Background: a sewer robot's camera has a flat cover on each side, over gears and a circuit board. The joint needs a seal. Distances run from the cover's front end, and up or down from its centre line.

- Cover: 104 x 55.6 mm. Its room inside leaves a face about 9.5 wide along the long sides.
- Gap between cover and body: 0.5 mm.
- Cover screws: M2.5 at 6, 53 and 99 mm, 23.2 up and down, and one at 100 on the centre line.
- Four sunk screw heads in the body, in 6 mm counterbores at 81 and 91 mm, 24 up and down. They lie under the joint.
- Inside: dry gas at 1.2 bar. Outside: sewage, with oil.
- 400 a year.

Seven M2.5 screws can't squeeze rubber over the whole face, which is about 2,500 mm². So I seal on a narrow land, 2.5 mm wide, round the outer edge. That is about 770 mm², or 1,270 with the pads below. It is half the face, and the screws' force goes where it counts.

Each cover screw gets a round pad of 9 mm with a 2.9 hole, joined to the land, so that nothing leaks along its thread. The sunk heads get pads of 11 mm without a hole: they cover the 6 mm counterbore with 2.5 mm to spare on the inside, but only 0.8 mm toward the cover's edge.

The sheet is NBR, for the oil, and 0.6 mm thick, so the 0.5 gap squeezes it by a sixth. It is cut by laser, which needs no tool for 400 pieces a year. Inside corners are rounded 0.5 mm, so that the thin land doesn't tear there.

The part in CadQuery (millimetres):

```python
"""Cheek gasket, for the cover on one side. y runs aft from a point 28 mm behind the cover's front end, z up from its centre line."""

import cadquery as cq

SIDES = (1, -1)
CLEAR = {1.6: 1.8, 2: 2.4, 2.5: 2.9, 3: 3.4, 4: 4.5, 6: 6.6}
COUNTERBORE = {1.6: 3.3, 2: 4.2, 2.5: 5, 3: 6}
GASKET_T = 0.6
GASKET_LAND = 2.5
GASKET_PAD = 9
GASKET_CORNER = 0.5
SHELL_ENDS = (-28, 76)
SHELL_HALF = 27.8
SHELL_SCREWS = [(y, s * 23.2) for y in (-22, 25, 71) for s in SIDES]
SHELL_END_SCREW = (72, 0)
BASE_SCREWS = [(y, s * 24) for y in (53, 63) for s in SIDES]


def patch(inset=0):
    """The cover's outline, drawn in by inset, as a sheet of the gasket's thickness."""
    u0, u1 = SHELL_ENDS
    return cq.Workplane("YZ", origin=(0, (u0 + u1) / 2, 0)).box(
        u1 - u0 - 2 * inset, 2 * (SHELL_HALF - inset), GASKET_T
    )


def discs(spots, d):
    return cq.Workplane("YZ").pushPoints(spots).cylinder(GASKET_T, d / 2)


def make_cheek_gasket():
    # The opening stops short of the screw pads; its corners are rounded against tearing.
    opening = (
        patch(GASKET_LAND)
        .cut(discs(SHELL_SCREWS + [SHELL_END_SCREW], GASKET_PAD))
        .cut(discs(BASE_SCREWS, COUNTERBORE[3] + 2 * GASKET_LAND))
        .edges("|X")
        .fillet(GASKET_CORNER)
    )
    return (
        patch()
        .cut(opening)
        .cut(discs(SHELL_SCREWS + [SHELL_END_SCREW], CLEAR[2.5]))
    )


result = make_cheek_gasket()
```
